- Holds spring probes in exact positions while they touch a connector.
- Sizes in mm from the connector's centre, x along its rows: 2 × 20 contacts at 2.54 pitch, one coaxial contact at x = 42, and guide pins of 3.96 mm diameter at x = ±32, set 10 deep.
- Probe sockets are 1.36 in diameter, the coaxial one 4.96; all are glued in, and so are the pins. The probes push back with 60 N in all.
- Behind it is a metal carrier with a 14 mm channel along x, where the probes' tails hang free. Two shoulder screws at y = ±15, shoulder 6 × 12, hold the block. It must float 0.5 each way to follow its pins.
- Up to 20 V between neighbouring contacts.
- Room: x ±60, y ±25. Ten a year.

Forty-one live sockets sit side by side, so the block itself must insulate. Phenolic laminate does, and it drills cleanly with 1.14 mm of wall between the probe holes.

Thickness is 11.8 mm. The shoulders are 12 mm long, so the block keeps 0.2 mm of freedom when the screws are tight. Their holes are 7 mm for a 6 mm shoulder, which gives the 0.5 mm of float each way.

The outline is 100 × 44 mm. Lengthwise, 5.5 mm remain outside the coaxial socket; upwards, 3.5 mm outside the screw holes.

The probes' 60 N bend the block across the 14 mm channel. Even with more than half the section drilled away along a row, that is below 1 MPa.

Pin and probe holes are cut in one set-up, because their distance from each other decides whether the probes hit. Sockets and pins are glued, as a press fit could crack walls this thin. Their holes of 1.4, 5 and 4 mm leave 0.04 mm for the glue. The pins' holes have a small lead-in at the front.

The part in build123d (millimetres):

```python
"""Probe block."""

from functools import cache
from build123d import *

X, Y, Z = Vector(1, 0, 0), Vector(0, 1, 0), Vector(0, 0, 1)
SIDES = (-1, 1)  # near and far
LOW = (Align.CENTER, Align.CENTER, Align.MIN)


def at(point, z=Z, x=None):
    """A place: its origin, and the ways that its z and x point."""
    return Plane(origin=point, x_dir=x or (Y if abs(z.X) > 0.9 else X), z_dir=z).location


LEAD_IN = 0.5  # chamfer at the mouth of a seat
CARRIER_HOLES = 42
CARRIER_DOWELS = 24
BLOCK_T = 11.8
BLOCK_W = 100
BLOCK_H = 44
BLOCK_R = 3
BLOCK_HOLES = 30
BLOCK_FLOAT = 0.5
SHOULDER = (6, 12)
GLAND_Y = 82
PROBE_D = 1.4
PROBE_PITCH = 2.54
PROBE_COLUMNS = 20
PROBES = [((i - (PROBE_COLUMNS - 1) / 2) * PROBE_PITCH, s * PROBE_PITCH / 2) for s in SIDES for i in range(PROBE_COLUMNS)]
COAX = (42, 0)
COAX_D = 5
PIN_D = 4
PIN_Y = 32


def boss(d, height, points=((0, 0, 0),), way=Z, mode=Mode.ADD):
    """Round bosses that start at the points and run along way."""
    with Locations(*[at(Vector(*p), way) for p in points]):
        Cylinder(d / 2, height, align=LOW, mode=mode)


def bore(d, depth, points=((0, 0, 0),), way=Z):
    boss(d, depth, points, way, Mode.SUBTRACT)


def lead_in(d, points, z):
    with Locations(*[(x, y, z - LEAD_IN) for x, y in points]):
        Cone(d / 2, d / 2 + LEAD_IN, LEAD_IN, align=LOW, mode=Mode.SUBTRACT)


def slab(length, width, height, radius, origin=(0, 0, 0), mode=Mode.ADD):
    """A box with rounded upright edges that stands on origin."""
    with BuildSketch(Plane(origin)) as plan:
        RectangleRounded(length, width, radius)
    extrude(plan.sketch, height, mode=mode)


def pair(point, spacing):
    return [(point[0], point[1] + s * spacing / 2) for s in SIDES]


BLOCK_SCREWS = pair((0, 0), BLOCK_HOLES)
PINS, CARRIER_SCREWS, CARRIER_PINS, GLANDS = ([(s * spacing / 2, 0) for s in SIDES] for spacing in (2 * PIN_Y, CARRIER_HOLES, CARRIER_DOWELS, 2 * GLAND_Y))


@cache
def make_probe_block():
    """Floats on two shoulder screws. Its back, toward the carrier, is z = 0, and the probes point to +z. Stops on the carrier hold its face 1 mm short of the connector, which so takes only the probes' 60 N."""
    with BuildPart() as part:
        slab(BLOCK_W, BLOCK_H, BLOCK_T, BLOCK_R)
        bore(SHOULDER[0] + 2 * BLOCK_FLOAT, BLOCK_T, BLOCK_SCREWS)
        bore(PIN_D, BLOCK_T, PINS)
        lead_in(PIN_D, PINS, BLOCK_T)
        bore(COAX_D, BLOCK_T, [COAX])
        bore(PROBE_D, BLOCK_T, PROBES)
    return part.part


result = make_probe_block()
```
